- Gripper finger for a model submarine that picks up a 3 g barrel.
- Datum: its pivot axle, a 4.75 mm cross axle with 1.8 mm ribs, which drives it.
- At 24 mm from the pivot, parallel to it, a second cross axle of the same size carries a soft pad. One rib of each axle lies along the finger. Neither may turn in the finger.
- Along the pivot: 4.2 mm free between the bearing above and a gear below.
- Torque at the pivot: up to 210 N mm at the full air pressure of 3 bar, if this pad alone is blocked and takes the other finger's drive as well.
- Swings about 40°.
- Comes off its axles by hand. Needed: two a year.

The gap of 4.2 mm settles the thickness: 3.9 mm, a flat bar that clears both neighbours. It is 7.4 mm wide with round ends, and has a cross hole at each end, 24 mm apart.

The weakest place is the driven cross hole, where the full 210 N mm acts. Beside the rib tips, 1.3 mm of wall is left on each side, and the bending stress is about 8.1 MPa. The tongues between the ribs and the slot behind the hole are weaker, at 1.2 mm wide. Each rib pushes with a quarter of the torque, about 34 N at 1.55 mm from the axis and 0.7 mm from the tongue's root, which bends the tongue at some 25 MPa. Printing resins break at some 40 to 60 MPa, so resin carries that by a factor of about two.

The press fit is the greater risk. The holes are tight by only 0.03 mm over the rib tips, and their flanks match the ribs. Behind each hole a slot 1 mm wide lets the end spring open instead of splitting.

Two round 4.85 mm holes fill the 8 mm pitch between the ends. It prints flat, so the layers run along the finger and the cross holes stand upright.

The model, in build123d:

```python
"""Finger."""

import math
from functools import cache
from build123d import *

P = 8  # hole and stud pitch
TIP_GRIP = 0.03  # a printed cross hole grips only the tips of the axle's ribs, and its flanks have the axle's size
PRINTED_FIT = (TIP_GRIP, 0)
RELIEF_X, RELIEF_W, RELIEF_L = 2.6, 1, 4.8  # slot behind the cross hole at a beam's end, which lets its jaws spring
BEAM_W, BEAM_T, THIN_T = 7.4, 7.8, 3.9
HOLE_D = 4.85
RECESS_D, RECESS_DEPTH = 6.2, 0.8  # counterbore for a pin's collar and lips
FRAME_W, FRAME_RECESS_D = 7.7, 6.4  # width and counterbore with inner=True, which this part does not use
RING_D, WEB_W, WEB_SINK = 7.1, 5.4, 0.5  # sunk web between the holes
AXLE_D, AXLE_RIB = 4.75, 1.8
SIDES = (-1, 1)  # the bar's lower and upper face


def prism(sketch, start, end):
    """A sketch drawn along Z from start to end."""
    with BuildPart() as p:
        extrude(Plane.XY.offset(start) * sketch, amount=abs(end - start), dir=(0, 0, end - start))
    return p.part


def slab(sketch, half):
    return prism(sketch, -half, half)


def turned(*profile, axis=Axis.Z):
    """A body of revolution from (radius, length) points."""
    with BuildPart() as p:
        with BuildSketch(Plane.XZ if axis == Axis.Z else Plane.YX):
            with BuildLine():
                Polyline(*profile, close=True)
            make_face()
        revolve(axis=axis)
    return p.part


def cross(tips=0, flanks=0):
    """Section of the cross axle, or of a hole that is so much tighter."""
    with BuildSketch() as s:
        Rectangle(P, AXLE_RIB - flanks)
        Rectangle(AXLE_RIB - flanks, P)
        Circle((AXLE_D - tips) / 2, mode=Mode.INTERSECT)
    return s.sketch


@cache
def axle_hole(length=P, fit=PRINTED_FIT):
    return slab(cross(*fit), length / 2)


@cache
def relief_slot():
    with BuildSketch() as s:
        RectangleRounded(RELIEF_W, RELIEF_L, 0.3)
    return slab(s.sketch, P / 2)


@cache
def pin_hole(thick=BEAM_T, d=HOLE_D, recess=RECESS_D):
    floor, top = thick / 2 - RECESS_DEPTH, thick / 2 + 0.1
    half = [(d / 2, floor), (recess / 2, floor), (recess / 2, top), (0, top)]
    return turned(*[(r, -z) for r, z in half[::-1]], *half)


@cache
def nose():
    """What is cut off the end of a bar to round it about Y."""
    with BuildPart() as p:
        Box(P, BEAM_W + 1, P + 2, align=(Align.MIN, Align.CENTER, Align.CENTER))
        Cylinder(BEAM_T / 2, 2 * P, rotation=(90, 0, 0), mode=Mode.SUBTRACT)
    return p.part


def heading(a, b):
    return math.degrees(math.atan2(b[1] - a[1], b[0] - a[0]))


def along(a, b):
    """The holes from a to b, one pitch apart."""
    steps = round(math.dist(a, b) / P)
    return [tuple(u + (v - u) * k / steps for u, v in zip(a, b)) for k in range(steps + 1)]


def bars(legs, width, stubs=()):
    """Plan of a beam: legs have round ends; stubs end square, past their last hole."""
    with BuildSketch() as s:
        for a, b in legs:
            with Locations(Location(((a[0] + b[0]) / 2, (a[1] + b[1]) / 2), heading(a, b))):
                SlotCenterToCenter(math.dist(a, b), width)
        for a, b in stubs:
            with Locations(Location(a, heading(a, b))):
                Rectangle(math.dist(a, b) + P / 2 + 0.2, width, align=(Align.MIN, Align.CENTER))
    return s.sketch


def beam(legs, pins=(), axles=(), thick=BEAM_T, stubs=(), side_pins=(), side_axles=(), slots=(), hole_d=HOLE_D, inner=False):
    """Holes run along Z. Side holes, given as (x, y, heading of their stub), run across it. With inner=True there are no sunk webs."""
    width, recess = (FRAME_W, FRAME_RECESS_D) if inner else (BEAM_W, RECESS_D)
    with BuildPart() as p:
        add(slab(bars(legs, width, stubs), thick / 2))
        for a, b in stubs:
            with Locations(Location(b, heading(a, b))):
                add(nose(), mode=Mode.SUBTRACT)
        if legs and not inner:
            with BuildSketch(mode=Mode.PRIVATE) as web:
                add(bars(legs, WEB_W))
                with Locations(*pins, *axles):
                    Circle(RING_D / 2, mode=Mode.SUBTRACT)
                if slots:
                    add(bars(slots, RING_D), mode=Mode.SUBTRACT)
            add([prism(field, s * thick / 2, s * (thick / 2 - WEB_SINK)) for field in web.sketch.faces() for s in SIDES], mode=Mode.SUBTRACT)
        if slots:
            add(slab(bars(slots, HOLE_D), P / 2), mode=Mode.SUBTRACT)
        reliefs = [Location(spot, heading(a, b)) * Location((RELIEF_X, 0)) for spot in axles for a, b in [leg for both in legs for leg in (both, both[::-1]) if leg[0] == spot][:1]]
        if reliefs:
            with Locations(*reliefs):
                add(relief_slot(), mode=Mode.SUBTRACT)
        for spots, hole in ((pins, pin_hole(thick, hole_d, recess)), (axles, axle_hole())):
            if spots:
                with Locations(*spots):
                    add(hole, mode=Mode.SUBTRACT)
        for spots, hole in ((side_pins, pin_hole(recess=recess)), (side_axles, axle_hole())):
            for x, y, angle in spots:
                with Locations(Location((x, y), angle) * Rotation(90, 0, 0)):
                    add(hole, mode=Mode.SUBTRACT)
    return p.part


holes = 4
hole_d = HOLE_D

leg = (0, 0), ((holes - 1) * P, 0)

result = beam([leg], along(*leg)[1:-1], leg, THIN_T, hole_d=hole_d)
```
